The job is the lower cage of a 34 g toy quadcopter. It keeps walls and flat hands off the blades from the side, lets the rotors' air out, and is what the craft stands on.

Take the floor as z 0 and the craft's centre line as axis. Four rotors turn at radius 29.4 on x and y; their discs are 36 mm across and the blades fill z 13.5 to 16. Above you is the guard ring. Its four bosses lie on the same axes at radius 51.9, undersides at z 20.4, each with a 2.7 mm spigot 0.6 long and a 1.1 mm pilot hole up to z 26. A parent must be able to take the cage off to change a propeller.

Expect 6 N sideways at the rim from a wall, and 1 m drops on a hard floor. The whole craft may not exceed 125 mm across. Indoors only; 200,000 a year.

An open lattice passes air and still stops a flat hand. I mould it in polypropylene, which springs back after a fall.

A hoop 110 mm across, 1.6 wide and 1 high, puts the first contact 7.6 mm outside the blade tips. Four posts take 1.4 mm screws up into the bosses, with sockets over the spigots to place the cage. The posts end at z 17, above the blades, and the screw heads sit 3 mm outside the tips.

Main ribs of 1.5 mm sag from post to post, and thinner ribs of 1.0 to 1.1 mm run down to a 1.2 mm square foot ring at radius 41.2.

The ribs cross at many heights, so a flat parting won't release them. The parting follows each rib's centre line and steps between them in the windows. Where one rib overhangs another, a small web fills the gap, and the mould opens with a straight pull.

CAD program (CadQuery, mm):

```python
"""Cage."""

from math import cos, radians, sin
import cadquery as cq

DIAMETER = 110
ARMS = (0, 90, 180, 270)
CLEAR_D = 1.6
LOBE_Z = 20.4
SPIGOT_D = 2.7
SPIGOT_H = 0.6
RIM_W, RIM_T, POST_R, POST_D, POST_Z = 1.6, 1, 51.9, 4.4, 17  # the posts end above the blades, and a screw's head is the step under each
BASE_RING_R, BASE_RING_W, BASE_RING_T = 41.2, 1.2, 1.2
MAIN_RIB_D, RIB_D = 1.5, 1.1
FORK_REACH, CROSS_REACH, WEB_PROUD = 2.6, 1.7, 0.08  # webs in the ribs' forks and crossings
MAIN_RIB = [(49.2, 45, 7.8), (50.8, 24.5, 11.1), (51.9, 15, 15.9), (52.1, 1.8, 19.4)]
WIDE_CROSS, NARROW_CROSS = (46.5, 11.3, 4.8), (45, 34.5, 3.3)
LATTICE = [
    (RIB_D, [(BASE_RING_R, 1.4, BASE_RING_T / 2), WIDE_CROSS, (48.7, 19.5, 8.7), (50.7, 24.9, 10.8)]),
    (RIB_D - 0.1, [(BASE_RING_R, 21, BASE_RING_T / 2), WIDE_CROSS, (50.7, 1.8, 17.7)]),
    (RIB_D - 0.1, [(BASE_RING_R, 24, BASE_RING_T / 2), NARROW_CROSS, (49.2, 43.8, 7.8)]),
    (RIB_D, [(BASE_RING_R, 43.6, BASE_RING_T / 2), NARROW_CROSS, (50.6, 26.6, 10.4)]),
]
SIDES = ((0, 1), (90, -1))  # start angle and direction of each half of a quarter
Z_DIR = cq.Vector(0, 0, 1)


def polar(r, angle, z):
    return cq.Vector(r * cos(radians(angle)), r * sin(radians(angle)), z)


def rib_paths():
    """Diameter and centre line of each rib between two posts."""
    sides = [[polar(r, start + way * a, z) for r, a, z in MAIN_RIB] for start, way in SIDES]
    sag = cq.Edge.makeThreePointArc(sides[0][1], sides[0][0], sides[1][1])
    halves = []
    for points, tangent in zip(sides, (sag.tangentAt(0) * -1, sag.tangentAt(1))):
        half = []
        for start, end in zip(points[1:], points[2:]):
            half.append(cq.Edge.makeTangentArc(start, tangent, end))
            tangent = half[-1].tangentAt(1)
        halves.append(half)
    # the first half runs from its post down to the sag
    down = [cq.Edge.makeThreePointArc(e.endPoint(), e.positionAt(0.5), e.startPoint()) for e in reversed(halves[0])]
    paths = [(MAIN_RIB_D, cq.Wire.assembleEdges([*down, sag, *halves[1]]))]
    for d, points in LATTICE:
        for start, way in SIDES:
            spots = [polar(r, start + way * a, z) for r, a, z in points]
            line = [cq.Edge.makeThreePointArc(*spots[:3])]
            if spots[3:]:
                line.append(cq.Edge.makeTangentArc(spots[2], line[0].tangentAt(1), spots[3]))
            paths.append((d, cq.Wire.assembleEdges(line)))
    return paths


def distance(path, spot):
    return path.distance(cq.Vertex.makeVertex(*spot.toTuple()))


def param_near(path, spot):
    """Where along a path, from 0 to 1, it comes closest to a spot."""
    here, step = 0.5, 0.05
    for _ in range(6):
        tries = [min(1, max(0, here + k * step)) for k in range(-10, 11)]
        here = min(tries, key=lambda t: (path.positionAt(t) - spot).Length)
        step /= 10
    return here


def shadow(rib, spot, reach, way):
    """All that lies straight above (1) or below (-1) a rib's centre line near a spot."""
    d, path = rib
    here = param_near(path, spot)
    start, end = (
        path.positionAt(min(1, here + k * reach / path.Length())) - Z_DIR * (way * WEB_PROUD) for k in (-1, 1)
    )
    side = (end - start).cross(Z_DIR).normalized() * (d / 2 + WEB_PROUD)
    outline = cq.Wire.makePolygon([start - side, end - side, end + side, start + side], close=True)
    return cq.Solid.extrudeLinear(outline, [], Z_DIR * (way * 2 * reach))


def webs(main, ribs):
    """Where one rib overhangs another, a web fills the gap so that the mould can open."""
    places = []
    for rib in ribs:
        path = rib[1]
        if distance(main[1], path.positionAt(1)) < MAIN_RIB_D / 2:
            places.append((rib, main, path.positionAt(1 - FORK_REACH / 2 / path.Length()), FORK_REACH))
    for start, way in SIDES:
        for r, a, z in (WIDE_CROSS, NARROW_CROSS):
            spot = polar(r, start + way * a, z)
            one, other = [rib for rib in ribs if distance(rib[1], spot) < 0.01]
            places += [(one, other, spot, CROSS_REACH), (other, one, spot, CROSS_REACH)]
    return [
        shadow(lower, spot, reach, 1).intersect(shadow(upper, spot, reach, -1)).Solids()[0]
        for lower, upper, spot, reach in places
    ]


def swept(d, path):
    way = path.tangentAt(0)
    plane = cq.Plane(origin=path.positionAt(0), xDir=way.cross(Z_DIR).cross(way), normal=way)
    return cq.Workplane(plane).circle(d / 2).sweep(path, transition="transformed")


def post_cones(z, bottom_r, top_r, height):
    """A cone on the axis of each post."""
    cone = cq.Solid.makeCone(bottom_r, top_r, height)
    return (
        cq.Workplane("XY", origin=(0, 0, z))
        .polarArray(POST_R, 0, 360, 4)
        .eachpoint(lambda loc: cone.moved(loc))
    )


rim_z = LOBE_Z - RIM_T
main, *ribs = rib_paths()
quarter = swept(*main)
for rib in ribs:
    quarter = quarter.union(swept(*rib))
quarter = quarter.union(cq.Workplane("XY").newObject(webs(main, ribs)))

rim = cq.Workplane("XY", origin=(0, 0, rim_z)).circle(DIAMETER / 2).circle(DIAMETER / 2 - RIM_W).extrude(RIM_T)
base_ring = (
    cq.Workplane("XY")
    .circle(BASE_RING_R + BASE_RING_W / 2)
    .circle(BASE_RING_R - BASE_RING_W / 2)
    .extrude(BASE_RING_T)
)
quarters = [quarter.val().moved(cq.Location(cq.Vector(0, 0, 0), Z_DIR, a)) for a in ARMS]
cage = (
    rim.union(post_cones(POST_Z, POST_D / 2, POST_D / 2 + 0.1, LOBE_Z - POST_Z))
    .union(base_ring)
    .union(cq.Workplane("XY").newObject(quarters))
    # screw holes and sockets for the spigots of the guard ring's bosses
    .cut(post_cones(POST_Z, CLEAR_D / 2, CLEAR_D / 2 + 0.05, LOBE_Z - POST_Z))
    .cut(post_cones(POST_Z, CLEAR_D / 2 + 0.2, CLEAR_D / 2, 0.2))
    .cut(post_cones(LOBE_Z - SPIGOT_H, SPIGOT_D / 2 - 0.05, SPIGOT_D / 2 + 0.1, SPIGOT_H))
)

result = cage
```
